- A wheel body for a skid-steered indoor rover; it joins a rubber tyre to a metal hub.
- Datum: the axle, with z = 0 at the hub's flange face and z outward.
- Hub: flange of 30 mm behind z = 0, and a boss of 16 mm that reaches to z 16. Five M3 threads on a 23 mm circle in the flange.
- Hub cap: 32 mm across, its flat back at z 28. Its five M3 x 35 screws pass through the wheel into the hub.
- Tyre: 36 mm wide, 93.6 mm bore before it is stretched on, 115 mm outside.
- Loads: up to 55 N upright, when the loaded rover rests on two wheels; as much sideways when it turns on the spot; 1 N m from the motor.
- Dry floors, 10 to 35 °C.
- 400 a year. The wheel face is in full view.

The rim is 96 mm across, so the tyre stretches by 2.4 mm and grips without glue. At the rim, 1 N m is only 21 N. Sideways scrub is the harder load, so the wheel needs depth more than thick spokes.

I fill the space between rim and centre with a honeycomb 32 mm deep. Its cells are 8.9 mm across flats with 1.6 mm webs, which support the 3 mm rim all round. Every wall stands upright on the bed, so the wheel prints in PETG without support, inner face down.

The centre is a solid core of 36 mm. A 16.2 mm bore centres it on the hub's boss, and a recess 4 mm deep takes the cap. The five screws clamp cap, core and hub flange together and carry 1 N m / (5 x 11.5 mm) = 17 N each. The rim stands 4 mm proud of the honeycomb, to the tyre's full width.

The model, in FreeCAD:

```python
"""Wheel."""

import math

import FreeCAD as App
import Part
from FreeCAD import Vector

FIT = 0.2  # a printed piece pushed into another
LEAD = 0.5
CLEAR = {2: 2.4, 2.5: 2.9, 3: 3.4, 4: 4.5}
TYRE_WIDE = 36
RIM_D, RIM_WALL, COMB_HIGH, COMB_PITCH, COMB_WEB = 96, 3, 32, 10.5, 1.6
CAP_D = 32
CAP_Z = (28, 32)
CAP_CIRCLE = 23
CAP_SCREWS = 5
HUB_D = 16


def circle_of(d, count, start=0):
    angles = [math.radians(start + 360 * k / count) for k in range(count)]
    return [(d / 2 * math.cos(a), d / 2 * math.sin(a)) for a in angles]


def rod(d, a, b, at=(0, 0)):
    return Part.makeCylinder(d / 2, abs(b - a), Vector(at[0], at[1], min(a, b)))


def seat(shape, d, a, b):
    """A bore with a lead-in at its mouth a."""
    shape = shape.cut(rod(d, a, b))
    if b > a:
        mouth = Part.makeCone(d / 2 + LEAD, d / 2, LEAD, Vector(0, 0, a))
    else:
        mouth = Part.makeCone(d / 2, d / 2 + LEAD, LEAD, Vector(0, 0, a - LEAD))
    return shape.cut(mouth)


def spigot(d, a, b):
    """A round boss with a lead-in at its free end b."""
    tip = Part.makeCone(d / 2, d / 2 - LEAD, LEAD, Vector(0, 0, b - LEAD))
    return rod(d, a, b - LEAD).fuse(tip)


def hexagon(x, y, z, flat):
    """A hexagon with flats towards +x and -x, flat from its centre."""
    r = flat / math.cos(math.radians(30))
    corners = [Vector(x + px, y + py, z) for px, py in circle_of(2 * r, 6, 30)]
    return Part.Face(Part.makePolygon(corners + corners[:1]))


CAP_AT = circle_of(CAP_CIRCLE, CAP_SCREWS, 90)

inner, row = RIM_D / 2 - RIM_WALL, COMB_PITCH * math.sqrt(3) / 2
cells = [(COMB_PITCH * (i + j % 2 / 2), row * j) for i in range(-5, 6) for j in range(-5, 6)]

# The core's seam is turned into a web, clear of the cells
core = rod(CAP_D + 4, -4, COMB_HIGH + 2).rotated(Vector(0, 0, 0), Vector(0, 0, 1), 13)
comb = []
for x, y in cells:
    if CAP_D / 2 - 2 < math.hypot(x, y) < inner + 2:
        cell = hexagon(x, y, -3, (COMB_PITCH - COMB_WEB) / 2)
        comb.append(cell.extrude(Vector(0, 0, COMB_HIGH + 4)).cut(core))

# All the room inside the rim: the open end and the cells below it
web = rod(RIM_D, -2, COMB_HIGH).cut(Part.makeCompound(comb))
room = rod(2 * inner, -1, TYRE_WIDE + 1).cut(web)

wheel = spigot(RIM_D, 0, TYRE_WIDE).cut(room)
wheel = seat(wheel, CAP_D + 2 * FIT, COMB_HIGH, CAP_Z[0])
wheel = seat(wheel, HUB_D + FIT, 0, CAP_Z[0])
for at in CAP_AT:
    wheel = wheel.cut(rod(CLEAR[3], 0, CAP_Z[0], at))

result = wheel
Part.show(result)
```
